Job: join the left and right leg mounts of one axle, low down, under a cargo robot. Datum: the member's centre; x along the robot, y across, z up.

- It is welded between two upright 4 mm steel pads whose facing sides are 290 mm apart. Each pad has a solid band from z = -22 to 22, with windows above and below.
- On the pads' far sides stand two 4 mm cheeks, with inner faces at x = ±30, which bring in the leg's forces.
- Worst case, a kerb: 3,000 N along the member and 255 N m of bending in plan.
- On one axle it also carries a 1.15 kg electrical unit on top, at z = 15, held from below by M5 screws at y = ±70 with 9.5 mm heads.
- 35 mm is free fore and aft of the member's centre.
- Spray and road dirt; coated in an oven after welding.
- 90 a year.

Bending in plan governs, so the section should be wide rather than tall. A 60 × 30 × 1.5 mm rectangular tube laid flat has a section modulus of about 3,900 mm³ in that direction. The 255 N m gives 65 MPa and the 3,000 N adds about 13, well inside the 235 MPa yield of S235.

The 60 mm width puts the tube's side walls right beside the cheeks, 2.75 mm from centre to centre. The cheeks' pull then passes through the pad with little bending. The 30 mm height leaves 7 mm of solid pad above and below for the weld.

The tube is sawn to 290 mm and drilled. Two 5.5 mm holes in the top wall take the unit's screws. Below each, an 11 mm hole in the bottom wall lets the screw's head and the key through. The lower holes also vent the closed tube in the oven and drain it afterwards, so all three tubes are drilled alike.

CAD program (FreeCAD, mm):

```python
"""Tie tube."""

import FreeCAD as App
import Part
from FreeCAD import Vector

SIDES = (-1, 1)
CLEAR = {3: 3.4, 4: 4.5, 5: 5.5, 6: 6.6, 8: 9}
RAIL = 40
TUBE = 30
TUBE_R = 3
RAIL_Y = 125
CHASSIS_Y = RAIL_Y + RAIL / 2
FORK_GAP = 60
TIE_W, TIE_WALL = FORK_GAP, 1.5  # the tie's side walls stand just inside the cheeks, and take their pull with little bending of the pad


def holes(shape, points, d, depth):
    return shape.cut([Part.makeCylinder(d / 2, depth, point) for point in points])


CHOPPER_TAPS = [Vector(0, s * 70, 0) for s in SIDES]
TIE_SCREWS = [Vector(0, p.y, TUBE / 2 - TIE_WALL) for p in CHOPPER_TAPS]
TIE_KEY_HOLES = [p + Vector(0, 0, TIE_WALL - TUBE) for p in TIE_SCREWS]
KEY_HOLE = 11


def rounded_bar(width, height, radius, start, end):
    bar = Part.makeBox(width, end - start, height, Vector(-width / 2, start, -height / 2))
    long_edges = [e for e in bar.Edges if abs(e.Vertexes[0].Y - e.Vertexes[-1].Y) > 1e-6]
    return bar.makeFillet(radius, long_edges)


def tube(size, wall, start, end, width=None):
    width = width or size
    outside = rounded_bar(width, size, TUBE_R, start, end)
    inside = rounded_bar(width - 2 * wall, size - 2 * wall, TUBE_R - wall, start, end)
    return outside.cut(inside)


def make_tie_tube():
    """On the front axle it carries the electrical unit, a brake chopper; the key holes vent and drain all three tubes."""
    part = tube(TUBE, TIE_WALL, -CHASSIS_Y, CHASSIS_Y, TIE_W)
    part = holes(part, TIE_SCREWS, CLEAR[5], TIE_WALL)
    part = holes(part, TIE_KEY_HOLES, KEY_HOLE, TIE_WALL)
    return part


result = make_tie_tube()
Part.show(result)
```
